Close the front end of a 138 mm wide busway housing around five copper conductors that already stand 84 mm out. With x from the centre plane, heights from the run's underside and distances from the housing's end, they are 10 mm wide and 13.5 to 40.5 mm high, at x = −36, −16, 4, 24 and 44, in 12.8 mm sleeves reaching 42.3 mm high and 27 mm out; the first four and their sleeves have a 5 mm crown hole at 21 mm, to hold each against 40 N lengthwise. It takes 4.8 mm screws at x = ±58, height 24.5, squeezes a 2 mm sponge seal to 1.3 mm over the roof and shoulders, leaves the outer 48 mm free, admits a 4 mm key 9 mm deep at x = 34, and fits 160 × 70 mm: 10,000 yearly, at 400 V and 80 °C.

The conductors are already there, so the part slides on over their tips and then drops into place: its collar is a comb, open below. I mould it in flame-retardant PA6-GF30, which insulates and stays stiff when warm.

A 4 mm plate, 140 × 53.5 mm, covers the housing. The collar, 97 mm wide, stands 26 mm forward and is cored from the back into pockets for the sleeves. Ribs 4 mm long lengthen the surface path between the first four conductors, and a groove 4.6 mm wide and 10 mm deep admits the key.

Four pegs hang from the collar's roof into the crown holes. They are 4.6 mm at the tip, with 1° draft and a 2 mm core. They bar the way back for the pockets' cores, so the mould needs slides from below, which shape the pegs and the roof around them and draw down clear of their tips before those cores pull back. At 40 N on a 4.7 mm lever the root bends at about 17 MPa.

Gussets run round the screws and climb to the collar. The seal has a seat 1.3 mm deep in the back.

The part in FreeCAD (millimetres):

```python
"""Front flange."""

from math import degrees, radians, tan

import FreeCAD as App
import Part
from FreeCAD import Vector

NOSE = 80  # the conductors stand so far before each flange
PLAY = 0.3  # between profiles that slide into each other
DRAFT = 1
PITCH = 20
KEY = 4  # the row lies off centre toward PE, so a length enters a joint one way round only
WAYS = [KEY + PITCH * i for i in range(-2, 3)]
BAR_W, BAR_TOP = 10, 40.5
# thickness, outer width and outer bend radius
PHASE, EARTH = (2.4, BAR_W, BAR_W / 2), (1.2, BAR_W, 4.2)  # 134 and 70 mm2; at 400 A a phase rises 29 K
STRIPS = [PHASE] * 4 + [EARTH]
FLANGE_W, FLANGE_H, FLANGE_T, FLANGE_R = 140, 53.5, 4, 1.5
TOP_BEVEL, FOOT_BEVEL = (12, 13.5), 6
COLLAR_W, COLLAR_L, COLLAR_BOTTOM, COLLAR_TOP, COLLAR_WALL, COLLAR_R = 97, 26, 16, 46, 2, 1.5
POCKET_W, CORE_W, HEADROOM = 14.2, 3.4, 0.6
RIB_W, RIB_L, GROOVE_W, GROOVE_L = 6, 4, 4.6, 10
SCREW_X = 58
SCREW_Z = 24.5
SCREW_HOLE = 5.6
GUSSET_R, GUSSET_T, GUSSET_L, GUSSET_TOE = 7.8, 2.5, 18, 64
RELIEF_Z, RELIEF_H = 7.5, 26.5  # hollows in the back
PEG_D = 4.6
PEG_CORE = 2
PEG_Z = 37.5
PEG_FROM_TIP = 63
GASKET_SEAT = 1.3
GASKET_OUTLINE = [(61.5, 49), (69.5, 40), (69.5, 33), (52.5, 33), (52.5, COLLAR_TOP - COLLAR_WALL)]
WALL = 2
GRIP_X = 62
ENDS = (-1, 1)


def mirrored(half):
    return [(-x, z) for x, z in reversed(half)]


def both_sides(half):
    """A closed outline from its right half."""
    return half + mirrored(half)


def outward(a, b):
    """The normal of one side of an outline that runs anticlockwise, seen from the front."""
    along = (b - a).normalize()
    return Vector(along.z, 0, -along.x)


def inset(points, distance):
    """The corners of an outline whose sides move inward."""
    corners = []
    for before, corner, after in zip(points[-1:] + points[:-1], points, points[1:] + points[:1]):
        m, n = outward(before, corner), outward(corner, after)
        corners.append(corner - (m + n) * (distance / (1 + m.dot(n))))
    return corners


def rounded(centres, radius, start, end, draft=DRAFT):
    """A drafted prism from one Y to another, with round corners about the centres."""
    end_radius = radius - abs(end - start) * tan(radians(draft))
    near, far = Vector(0, start, 0), Vector(0, end, 0)
    normals = [outward(a, b) for a, b in zip(centres, centres[1:] + centres[:1])]
    sides = []
    for i, centre in enumerate(centres):
        before, m, n = centres[i - 1], normals[i - 1], normals[i]
        corners = [
            before + near + m * radius,
            centre + near + m * radius,
            centre + far + m * end_radius,
            before + far + m * end_radius,
        ]
        sides.append(Part.Face(Part.makePolygon(corners + corners[:1])))
        line = Part.makeLine(corners[1], corners[2])
        sides.append(line.revolve(centre, Vector(0, -1, 0), degrees(m.getAngle(n))))
    caps = []
    for y in (start, end):
        edges = [edge for side in sides for edge in side.Edges if abs(edge.CenterOfMass.y - y) < 0.001]
        caps.append(Part.Face(Part.Wire(edges)))
    return Part.makeSolid(Part.makeShell(sides + caps))


def block(x, z, start, end):
    """A block with sharp corners that narrows from one Y to another."""
    draft = abs(end - start) * tan(radians(DRAFT))
    wide = (x[0], x[1], z[0], z[1])
    narrow = (x[0] + draft, x[1] - draft, z[0] + draft, z[1] - draft)
    first, last = (wide, narrow) if end > start else (narrow, wide)
    return Part.makeWedge(
        first[0], min(start, end), first[2], last[2], last[0],
        first[1], max(start, end), first[3], last[3], last[1],
    )


def arch(x, width, top, radius, start, end, draft=DRAFT):
    """An upright strip whose upper corners are rounded. Its foot lies below the part."""
    flat = width / 2 - radius
    high = top - radius
    if flat > 0.005:
        centres = [(x - flat, 0), (x + flat, 0), (x + flat, high), (x - flat, high)]
    else:
        centres = [(x, 0), (x, high)]
    return rounded([Vector(cx, 0, cz) for cx, cz in centres], radius, start, end, draft)


def make_flange():
    """Origin: the foot of its front face. The collar points to -Y."""
    half = FLANGE_W / 2
    gaps = [x + PITCH / 2 for x in WAYS[:-1]]

    points = both_sides([(half - FOOT_BEVEL, 0), (half, FOOT_BEVEL), (half, FLANGE_H - TOP_BEVEL[1]), (half - TOP_BEVEL[0], FLANGE_H)])
    centres = inset([Vector(x, 0, z) for x, z in points], FLANGE_R)
    flange = rounded(centres, FLANGE_R, FLANGE_T, 0)
    # the opening under the collar widens toward the front
    spread = FLANGE_T * tan(radians(DRAFT))
    reach = (COLLAR_W - 1) / 2 + spread
    high = COLLAR_BOTTOM - 0.5 + spread
    flange = flange.cut(block((KEY - reach, KEY + reach), (-high, high), 0, FLANGE_T))

    collar = arch(KEY, COLLAR_W, COLLAR_TOP, COLLAR_R, 0, -COLLAR_L)
    collar = collar.common(
        block((KEY - COLLAR_W, KEY + COLLAR_W), (COLLAR_BOTTOM, 2 * COLLAR_TOP), 0, -COLLAR_L)
    )
    flange = flange.fuse(collar)
    reach = COLLAR_W / 2 + 1
    root = []
    for edge in flange.Edges:
        middle = edge.CenterOfMass
        if (
            abs(middle.x - KEY) < reach
            and abs(middle.y) < 0.01
            and COLLAR_BOTTOM + 1 < middle.z < COLLAR_TOP + 1
        ):
            root.append(edge)
    flange = flange.makeFillet(COLLAR_R, root)

    # creepage ribs between the phases
    for x in gaps[:-1]:
        rib = block(
            (x - RIB_W / 2, x + RIB_W / 2),
            (COLLAR_BOTTOM + 1, COLLAR_TOP - 1),
            -COLLAR_L,
            -COLLAR_L - RIB_L,
        )
        flange = flange.fuse(rib)
    # key groove between N and PE
    flange = flange.cut(
        block(
            (gaps[-1] - GROOVE_W / 2, gaps[-1] + GROOVE_W / 2),
            (-FLANGE_H, FLANGE_H),
            -COLLAR_L,
            GROOVE_L - COLLAR_L,
        )
    )
    for side in ENDS:
        flange = flange.fuse(gusset(side))
    for x, (_, width, radius) in zip(WAYS, STRIPS):
        bar = arch(
            x, width + 2 * PLAY, BAR_TOP + HEADROOM, radius + PLAY, -COLLAR_L, COLLAR_WALL - COLLAR_L, draft=0
        )
        flange = flange.cut(bar)
    for side in ENDS:
        flange = flange.cut(
            Part.makeCylinder(
                SCREW_HOLE / 2, 2 * COLLAR_L, Vector(side * SCREW_X, -COLLAR_L, SCREW_Z), Vector(0, 1, 0)
            )
        )

    # pockets for the insulators, and slots that keep the walls even
    for places, width, depth in ((WAYS, POCKET_W, COLLAR_L), (gaps[:-1], CORE_W, COLLAR_L + RIB_L), (gaps[-1:], CORE_W, COLLAR_L - GROOVE_L)):
        for x in places:
            flange = flange.cut(
                arch(x, width, COLLAR_TOP - COLLAR_WALL, 1, FLANGE_T, COLLAR_WALL - depth)
            )

    beside = (COLLAR_W + COLLAR_WALL) / 2
    pad = GUSSET_R - GUSSET_T  # a pad stays under each screw
    for x in ((WALL - GRIP_X, KEY - beside), (KEY + beside, GRIP_X - WALL)):
        for z in ((RELIEF_Z, SCREW_Z - pad), (SCREW_Z + pad, RELIEF_Z + RELIEF_H)):
            flange = flange.cut(block(x, z, FLANGE_T, GUSSET_T))

    # the gasket's seat runs out at both sides
    (_, top), *_, (x, bottom), (_, ceiling) = GASKET_OUTLINE
    seat = both_sides([(x, ceiling - 1), (x, bottom), (FLANGE_W, bottom), (FLANGE_W, top)])
    outline = Part.makePolygon([Vector(x, FLANGE_T, z) for x, z in seat + seat[:1]])
    return flange.cut(Part.Face(outline).extrude(Vector(0, -GASKET_SEAT, 0)))


def gusset(side):
    """The rib that runs round a flange screw and climbs to the collar."""
    root = KEY + side * (COLLAR_W / 2 - 1)
    centres = [Vector(-SCREW_X, 0, SCREW_Z), Vector(SCREW_X, 0, SCREW_Z)]
    outer, inner = (
        rounded(centres, radius, 0, -GUSSET_L, draft)
        for radius, draft in ((GUSSET_R, DRAFT), (GUSSET_R - GUSSET_T, -DRAFT))
    )
    slope = Part.makePolygon(
        [Vector(root, 0, 0), Vector(side * GUSSET_TOE, 0, 0), Vector(root, -GUSSET_L, 0), Vector(root, 0, 0)]
    )
    return outer.cut(inner).common(Part.Face(slope).extrude(Vector(0, 0, FLANGE_H)))


PEGS = [(x, PEG_FROM_TIP - NOSE, PEG_Z) for x in WAYS[:-1]]

length = COLLAR_TOP - COLLAR_WALL - PEG_Z
peg = Part.makeCone(PEG_D / 2, PEG_D / 2 + length * tan(radians(DRAFT)), length)
peg = peg.makeChamfer(0.6, [edge for edge in peg.Edges if edge.CenterOfMass.z < 0.01])
peg = peg.cut(Part.makeCylinder(PEG_CORE / 2, length - 0.5))
flange = make_flange()
for place in PEGS:
    flange = flange.fuse(peg.translated(Vector(*place)))

result = flange.removeSplitter()
Part.show(result)
```
